Half of a hinge between two solar panels that close cell to cell, or between the first panel and the arm that carries it; 96 a year. One shape should serve both halves. Datum: hinge centre in the 12 mm gap between panels; x along the fold, y into the panel, z out of its back, 0 at mid-thickness.
- Panel: 5.6 thick, back at z 2.8; M4 threads at (±30, 20), heads flush.
- Axis: along x at z -7.8; 180 degrees of travel. Pin 5 mm, 53 between head and clip.
- Opening spring on the pin: 8 across, 23 long, up to 0.23 N m; its legs need support.
- Open, the halves must stop each other firmly.
- Latch, 7.5 from the axis toward the panel: a 4 mm sprung pin, 10.5 long behind its face, with 3.5 travel, enters a 6 mm bush in the other half. While folding it rides on that half.
- When the neighbouring fold shuts, a like hinge faces this one; they should meet at z 7.8.

The leaf is screwed to the panel's back but turns about an axis in front of the cells, so its knuckles reach down through the gap. Such a shape is milled from solid, from both sides, and 7075 gives strength to thin knuckles.

Two knuckles, each 7 mm wide, are placed off-centre. A copy turned half round then fits between them with 0.3 mm gaps, and the spring lies in the 24.4 mm left in the middle.

A block in the gap holds the latch pin in a 4 mm bore. A rail beside it stops the other leaf's block when the fold is open, and supports the spring's leg. They touch up to 14.6 mm from the axis, which makes the stop firm. The outer knuckle holds the 6 mm bush and is enlarged to reach 7 mm from the axis, so the latch pin has a track to ride on.

The plate is 85 by 28 by 4 mm, with two countersunk holes. A land along its rear edge, 1 mm high and 4 mm wide, reaches z 7.8 and meets the facing leaf.

CAD program (build123d, mm):

```python
"""Face fold leaf."""

import math
from build123d import *

PANEL_GAP = 12
SKIN_T = 0.3
HONEYCOMB_T = 5
SNUBBER_H = 5
PANEL_T = HONEYCOMB_T + 2 * SKIN_T
BACK = PANEL_T / 2
LEAF_W, LEAF_EDGE, LEAF_L, LEAF_T, LEAF_SCREW = 85, 7, 35, 4, (30, 20)
KNUCKLE_R, KNUCKLE_SPAN, KNUCKLE_W, KNUCKLE_PLAY, HINGE_PIN_D = 4, 53, 7, 0.3, 5
TRACK_R, TRACK_ROUND, LEAF_NOTCH = 7, 6, 9.5  # the outer knuckle, on whose side the latch pin rides
BACK_FOLD_Z, FACE_FOLD_Z = BACK + SNUBBER_H, -BACK - SNUBBER_H  # axis of a fold that closes back to back, and of one that closes cell to cell
LATCH_BUSH_D = 6
FOLD_LATCH_R = 7.5
FOLD_LATCH_D = 4
FOLD_LATCH_TAIL = 10.5
FOLD_LATCH_STROKE = 3.5
CLEAR = {3: 3.4, 4: 4.5, 5: 5.5, 6: 6.6}
UP, DOWN = (0, 0, 1), (0, 0, -1)
STANDING = (Align.CENTER, Align.CENTER, Align.MIN)
FROM_CORNER = (Align.MIN, Align.MIN, Align.MIN)


def sharp(sketch, outside=None):
    """The corners of a sketch; with outside True or False, only its outside or inside corners."""
    found = []
    for face in sketch.faces():
        for vertex in face.vertices():
            at = Vector(vertex)
            ways = [sign * e.tangent_at(end) for e in face.edges() for end, sign in ((0, 1), (1, -1)) if (e.position_at(end) - at).length < 1e-5]
            middle = ways[0] + ways[1]
            if middle.length > 0.02 and outside in (None, face.is_inside(at + middle.normalized() * 0.1)):
                found.append(vertex)
    return found


def drill(spots, way, *steps):
    """A stepped hole from each spot along way; steps are (diameter, depth)."""
    with Locations(*[Plane(spot, z_dir=way) for spot in spots]):
        for diameter, depth in steps:
            Cylinder(diameter / 2, depth, align=STANDING, mode=Mode.SUBTRACT)


def countersink(spots, way, diameter):
    with Locations(*[Plane(spot, z_dir=way) for spot in spots]):
        Cone(diameter / 2, 0, diameter / 2, align=STANDING, mode=Mode.SUBTRACT)


def peg(spots, way, *steps):
    """A stepped round from each spot along way; steps are (diameter, length)."""
    with Locations(*[Plane(spot, z_dir=way) for spot in spots]):
        for diameter, length in steps:
            Cylinder(diameter / 2, length, align=STANDING)


def block(xs, ys, zs, mode=Mode.ADD):
    with Locations((xs[0], ys[0], zs[0])):
        Box(xs[1] - xs[0], ys[1] - ys[0], zs[1] - zs[0], align=FROM_CORNER, mode=mode)


def toward_panel(axis_z, distance):
    """The height at a distance from a fold's axis, toward the panel."""
    return axis_z - math.copysign(1, axis_z) * distance


axis_z = FACE_FOLD_Z

top, gap, corner = BACK + LEAF_T, PANEL_GAP / 2, 3.1
outer, inner = -KNUCKLE_SPAN / 2, KNUCKLE_SPAN / 2 - 2 * KNUCKLE_W - KNUCKLE_PLAY
back_fold, lobe, rail_end = axis_z > 0, gap - KNUCKLE_PLAY, -inner + 0.2
crest, step, seat, latch_z = [toward_panel(axis_z, distance) for distance in (-TRACK_R, 2.5, KNUCKLE_R, FOLD_LATCH_R)]
end = toward_panel(axis_z, FOLD_LATCH_R + 4.5) if back_fold else top
with BuildPart() as leaf:
    with BuildSketch(Plane.XY.offset(BACK)) as plan:
        with Locations((0, (LEAF_EDGE + LEAF_L) / 2)):
            Rectangle(LEAF_W, LEAF_L - LEAF_EDGE)
        for left, right, front in ((outer, outer + KNUCKLE_W, 0), (outer, inner, KNUCKLE_R), (inner, inner + KNUCKLE_W, KNUCKLE_R)):
            with Locations((left, front)):
                Rectangle(right - left, LEAF_EDGE, align=(Align.MIN, Align.MIN))
        fillet(plan.vertices().sort_by_distance((outer, LEAF_EDGE))[0], corner)
        for left, right, depth in ((outer + KNUCKLE_W, rail_end, LEAF_EDGE + 0.2), (inner + KNUCKLE_W, KNUCKLE_PLAY - outer, LEAF_NOTCH)):  # room for the other leaf's knuckles
            with Locations(((left + right) / 2, 0)):
                RectangleRounded(right - left, 2 * depth, corner, mode=Mode.SUBTRACT)
    if back_fold:
        extrude(amount=axis_z - BACK)
        block((-LEAF_W / 2, LEAF_W / 2), (LEAF_NOTCH + 3, LEAF_L - 4), (top, axis_z), Mode.SUBTRACT)  # leaves two lands that meet when the backs are folded together
        with BuildSketch(Plane.XY.offset(seat)):
            RectangleRounded(2 * inner, 2 * LEAF_NOTCH, corner)
        extrude(amount=KNUCKLE_R, mode=Mode.SUBTRACT)
    else:
        extrude(amount=LEAF_T)
        block((-LEAF_W / 2, LEAF_W / 2), (LEAF_L - 4, LEAF_L), (top, BACK_FOLD_Z))
    with BuildSketch(Plane.YZ.offset(outer)) as track:
        Polygon((-TRACK_R, crest), (lobe, crest), (lobe, end), (-lobe, end), (-lobe, step), (-TRACK_R, step), align=None)
        fillet(track.vertices().filter_by_position(Axis.Y, crest - 0.01, crest + 0.01), TRACK_ROUND)
    extrude(amount=KNUCKLE_W, dir=(1, 0, 0))
    peg([(inner, 0, axis_z)], (1, 0, 0), (2 * KNUCKLE_R, KNUCKLE_W))
    block((inner, inner + KNUCKLE_W), (-KNUCKLE_R, KNUCKLE_R), sorted((axis_z, seat)))
    with BuildSketch(Plane.XY.offset(min(seat, end))) as stop:
        Polygon((rail_end, KNUCKLE_R), (2, KNUCKLE_R), (2, -KNUCKLE_R), (inner + KNUCKLE_W, -KNUCKLE_R), (inner + KNUCKLE_W, gap - 0.1), (rail_end, gap - 0.1), align=None)
        fillet(sharp(stop.sketch_local, outside=False), corner)
    extrude(amount=abs(end - seat), dir=UP)
    drill([(outer, 0, axis_z)], (1, 0, 0), (HINGE_PIN_D, KNUCKLE_SPAN))
    drill([(outer, 0, latch_z)], (1, 0, 0), (LATCH_BUSH_D, KNUCKLE_W))
    drill([(inner + KNUCKLE_W + KNUCKLE_PLAY, 0, latch_z)], (-1, 0, 0), (FOLD_LATCH_D, FOLD_LATCH_TAIL + FOLD_LATCH_STROKE))
    spots = [(side * LEAF_SCREW[0], LEAF_SCREW[1], top) for side in (-1, 1)]
    drill(spots, DOWN, (CLEAR[4], LEAF_T))
    countersink(spots, DOWN, 9)

result = leaf.part
```
